Each skid of a spraying drone carries a front leg, which also holds one end of a crossbar. One part must serve left and right. Measure along the leg from the skid's axis.

- Skid clamp: bore 22 mm, shoulder at 15 mm, a 4 mm peg from each side at 29 mm.
- Brace clamp: bore 22 mm, at 178 mm.
- Crossbar clamp: bore 22 mm, at 237 mm, with a 3.8 mm peg that enters from the front on one side of the aircraft and from the rear on the other. It sets the crossbar's height.
- Socket under the frame: bore 22.1 mm at its end stop at 475.7 mm, widening to 22.9 mm at its mouth at 437.7 mm, bonded, with a 4 mm rivet from the outboard side at 451.7 mm.

From its top the leg runs down 12° outward and 4° aft. In a hard landing on one skid it takes 530 N upward at its foot. Mud, chemicals, daily washing; 20,000 a year.

Splay turns the landing load into bending. Seen from the socket's mouth, the foot stands 91 mm outboard and 31 mm aft, 96 mm in all, so 530 N gives 51 N m.

The clamps fix the outside at 22 mm. With a 1.2 mm wall the section modulus is 387 mm³ and the stress 131 MPa, about half the yield of aluminium 6061-T6. The tube weighs just under 100 g.

It is sawn to 460.7 mm, so that it fills the space between shoulder and end stop. Three 4.1 mm holes go right through both walls: sideways at 29 and 451.7 mm, fore and aft at 237 mm. Because they go through, the same tube fits either side, whichever way rivet and peg arrive.

The middle hole sits out in the loaded span, but on the tube's front and rear, near the neutral axis of sideways bending. The upper one lies inside the bonded socket, which shares the load.

CAD program (build123d, mm):

```python
"""Front leg."""

import math
from build123d import *

ADD = Mode.ADD
CUT = Mode.SUBTRACT
RIVET_HOLE = 4.1
FLOOR_Z = 486
SKID_Z = 14
SPLAY, RAKE = 12, 4
LEG_D = 22
GEAR_WALL = 1.2
TEE_FLOOR = 15
TEE_PEG = 29
CROSSBAR_UP = 237
LEG_STOP = 8
LEG_RIVET = 32


def tan(degrees):
    return math.tan(math.radians(degrees))


def cos(degrees):
    return math.cos(math.radians(degrees))


LEG_L = (FLOOR_Z - SKID_Z) / cos(SPLAY) / cos(RAKE)


def peg(d, z0, z1, points=((0, 0),), taper=0, mode=ADD, plane=Plane.XY):
    """Round bosses, d across at z0; they narrow toward z1."""
    high = abs(z1 - z0)
    radii = (d / 2, d / 2 - high * tan(taper))
    with Locations(*[plane.location * Pos(u, v, (z0 + z1) / 2) for u, v in points]):
        if taper:
            Cone(*(radii if z1 > z0 else radii[::-1]), high, mode=mode)
        else:
            Cylinder(d / 2, high, mode=mode)


def bore(d, z0, z1, points=((0, 0),), taper=0, plane=Plane.XY):
    peg(d, z0, z1, points, taper, CUT, plane)


def tube(d, wall, z0, z1, rivets):
    """A sawn tube along z, cross-drilled along x."""
    with BuildPart() as part:
        peg(d, z0, z1)
        bore(d - 2 * wall, z0, z1)
        for z in rivets:
            bore(RIVET_HOLE, -d, d, [(0, z)], plane=Plane.YZ)
    return part.part


LEG_TUBE = (LEG_D, GEAR_WALL, TEE_FLOOR, round(LEG_L - LEG_STOP, 1), (TEE_PEG, LEG_L - LEG_RIVET))


def make_leg():
    return tube(*LEG_TUBE)


with BuildPart() as leg:
    add(make_leg())
    bore(RIVET_HOLE, -LEG_D, LEG_D, [(0, CROSSBAR_UP)], plane=Plane.XZ)  # for the crossbar clamp's peg

result = leg.part
```
